The last axis of a welding robot's wrist is driven by a toothed belt, HTD 3M, 9 mm wide. The motor's pulley has 16 teeth and two flanges, and the two axes lie 316 mm apart; we need the driven pulley, for a reduction of 3.5:1.

It sits on a shaft end 10 mm in diameter and 7 mm long, in front of a 12 mm shoulder. The shaft has a 3 × 3 × 6 mm key and an M4 thread in its end, for a screw and a 12 × 1 mm washer. Another pulley turns 1 mm behind the shoulder, and a cover lies 12 mm in front of it. Round the axis there is 30 mm of radius, belt included.

Torque peaks at 2.5 N m and reverses often. The space is dry and closed. Make 150 a year.

The ratio asks for 16 × 3.5 = 56 teeth, which makes the pulley 52.7 mm in diameter. With 1.2 mm of belt back the radius is 27.6 mm, inside the 30 mm allowed.

It is 10.5 mm wide for the 9 mm belt and has two flanges of its own. The motor's flanges alone guide a belt only up to centres of about eight times the small pulley's diameter, or 8 × 15.3 = 122 mm. At 316 mm, a quarter of a degree between the axes shifts the belt by 1.4 mm, which would take it past a plain pulley's edge and toward the pulley behind. Each flange is a 0.4 mm steel ring, 57 mm in diameter, staked flush round a 46 mm spigot. They go on last, so that the grooves can be milled straight through, and after anodising, whose acid bath would eat the steel. That leaves 9.7 mm for the belt, and 1.5 mm both to the cover and round the rim.

The 10 mm bore is 7.2 mm long, 0.2 mm more than the shaft end. The washer therefore presses on the pulley, not on the shaft, and clamps it against the shoulder. A 14 mm recess sinks the washer.

The keyway is broached. At peak the key carries 2.5 / 0.005 = 500 N on about 1.2 × 6 mm, or 70 MPa, which 6061-T6 stands. The alloy also keeps the wrist light. The pulley is turned from bar and anodised against belt wear.

The model, in FreeCAD:

```python
"""J6 pulley."""

import math
import FreeCAD as App
import Part
from FreeCAD import Vector

ORIGIN, Z = Vector(0, 0, 0), Vector(0, 0, 1)
LEAD_IN = 0.2
PITCH, PITCH_LINE, GROOVE_W, GROOVE_DEPTH = 3, 0.38, 1.9, 1.25  # HTD 3M
J6_TEETH = 56
J6_PULLEY_W = 10.5


def turned(profile):
    """Revolves a profile (r, z) about Z."""
    points = [Vector(r, 0, z) for r, z in profile]
    return Part.Face(Part.makePolygon(points + points[:1])).revolve(ORIGIN, Z, 360)


def pulley_d(teeth):
    return round(teeth * PITCH / math.pi - 2 * PITCH_LINE, 2)


def pulley_grooves(teeth, start, end):
    root, half = pulley_d(teeth) / 2 - GROOVE_DEPTH, GROOVE_W / 2
    a, b = Vector(root + 6, -half, start), Vector(root + half, -half, start)
    c, d = Vector(root + half, half, start), Vector(root + 6, half, start)
    wire = Part.Wire([
        Part.makeLine(a, b),
        Part.Arc(b, Vector(root, 0, start), c).toShape(),
        Part.makeLine(c, d),
        Part.makeLine(d, a),
    ])
    groove = Part.Face(wire).extrude(Vector(0, 0, end - start))
    return [groove.rotated(ORIGIN, Z, 360 * k / teeth) for k in range(teeth)]


J6_SEAT_D = 10
J6_SEAT_L = 7.2
J6_KEY = (3, 6)
J6_KEYWAY = 6.4
J6_FLANGE_BORE, J6_FLANGE_D, J6_FLANGE_T = 46, 57, 0.4  # steel rings, each on a spigot

spigot_r, rim_r = J6_FLANGE_BORE / 2, pulley_d(J6_TEETH) / 2
seat_r, bore_r = J6_SEAT_D / 2, 14 / 2
low, high = J6_FLANGE_T, J6_PULLEY_W - J6_FLANGE_T
J6_PULLEY_PROFILE = [
    (spigot_r, 0),
    (spigot_r, low),
    (rim_r - LEAD_IN, low),
    (rim_r, low + LEAD_IN),
    (rim_r, high - LEAD_IN),
    (rim_r - LEAD_IN, high),
    (spigot_r, high),
    (spigot_r, J6_PULLEY_W),
    (bore_r + LEAD_IN, J6_PULLEY_W),
    (bore_r, J6_PULLEY_W - LEAD_IN),
    (bore_r, J6_SEAT_L),
    (seat_r + LEAD_IN, J6_SEAT_L),
    (seat_r, J6_SEAT_L - LEAD_IN),
    (seat_r, LEAD_IN),
    (seat_r + LEAD_IN, 0),
]

part = turned(J6_PULLEY_PROFILE).cut(pulley_grooves(J6_TEETH, 0, J6_PULLEY_W))

flanges = []
for z in (0, J6_PULLEY_W - J6_FLANGE_T):  # the flanges, staked on after milling and anodising
    flanges.append(turned([
        (J6_FLANGE_BORE / 2, z),
        (J6_FLANGE_D / 2, z),
        (J6_FLANGE_D / 2, z + J6_FLANGE_T),
        (J6_FLANGE_BORE / 2, z + J6_FLANGE_T),
    ]))
part = part.fuse(flanges).removeSplitter()

keyway = Part.makeBox(J6_KEYWAY, J6_KEY[0], J6_PULLEY_W, Vector(0, -J6_KEY[0] / 2, 0))
result = part.cut(keyway).removeSplitter()
Part.show(result)
```
